Before a clamp pad lands on the strip, pins in the pad must find holes in it and pull it into place. We need fourteen of these pins a year.

The holes are 8.00 mm in 1.2 mm mild steel, and the feeder may leave them a few tenths off. The pad is 30 mm thick, hardened, with 8.00 mm bores right through. A flat carrier plate covers its back, and the bores may be opened out there.

Sprung ejectors push the strip 3 mm off the pad's face afterwards. It must then be free of the pin's full diameter, or it will hang. A sticking strip pulls on the pin; count on 200 N sideways while it is being centred. Oily, 40 strokes a minute.

The pin is 7.97 mm, so it has 0.03 mm of play in the strip and the same in the pad.

The ejectors' 3 mm limits the straight part outside the pad. I make it 2 mm: longer than the strip is thick, so the hole is held over its full depth, and short enough to be cleared. A 7 mm nose follows, curving from the full diameter to 2 mm, which would catch a hole almost 3 mm out. The pin thus stands 9 mm proud. 200 N right at the tip gives 1,800 N mm over 50 mm3, or 36 MPa.

A head 10 mm wide and 6 mm thick sits in the back of the pad and is shut in by the carrier. It holds against a sticking strip with no screw.

Strip edges scrape the nose every stroke, so it is M2, turned, hardened and ground. Overall length is 39 mm.

CAD program (FreeCAD, mm):

```python
"""Long pilot."""

import math

import FreeCAD as App
import Part
from FreeCAD import Vector

TRAVEL = 14
RESERVE = 4  # left behind the strippers at the bottom of the stroke, for sharpening, thick strip or a slug
GAP = TRAVEL + RESERVE
SHOE_T = 45
BACKING_T = 12
PUNCH_PLATE_T = 28
STRIPPER_T, PAD_T = 31, 30
FORM_BACKING_Z = SHOE_T
FORM_PLATE_Z = FORM_BACKING_Z + BACKING_T
FORM_PUNCH_Z = FORM_PLATE_Z + PUNCH_PLATE_T
CARRIER_Z = FORM_PUNCH_Z + GAP
PAD_Z = CARRIER_Z + STRIPPER_T
FACE_Z = PAD_Z + PAD_T
RUN = 0.03
PILOT_D, PILOT_HEAD_D, PILOT_HEAD_T, PILOT_PROUD, PILOT_NOSE, PILOT_TIP_D = 8, 10, 6, 9, 7, 2

base = PAD_Z

d = PILOT_D - RUN
shoulder = FACE_Z - base + PILOT_PROUD - PILOT_NOSE
tip = shoulder + PILOT_NOSE

# The nose arc leaves the shank tangentially, so its centre is level with the shoulder
inset = (d - PILOT_TIP_D) / 2
nose_r = (inset**2 + PILOT_NOSE**2) / (2 * inset)
half_angle = math.atan2(PILOT_NOSE, nose_r - inset) / 2
nose = Part.Arc(
    Vector(d / 2, 0, shoulder),
    Vector(d / 2 - nose_r + nose_r * math.cos(half_angle), 0, shoulder + nose_r * math.sin(half_angle)),
    Vector(PILOT_TIP_D / 2, 0, tip),
).toShape()

# Half section, from the tip down the axis and back up to the shoulder
outline = Part.makePolygon([
    Vector(PILOT_TIP_D / 2, 0, tip),
    Vector(0, 0, tip),
    Vector(0, 0, 0),
    Vector(PILOT_HEAD_D / 2, 0, 0),
    Vector(PILOT_HEAD_D / 2, 0, PILOT_HEAD_T),
    Vector(d / 2, 0, PILOT_HEAD_T),
    Vector(d / 2, 0, shoulder),
])
profile = Part.Face(Part.Wire([nose] + outline.Edges))
pilot = profile.revolve(Vector(0, 0, 0), Vector(0, 0, 1), 360)

result = pilot
Part.show(result)
```
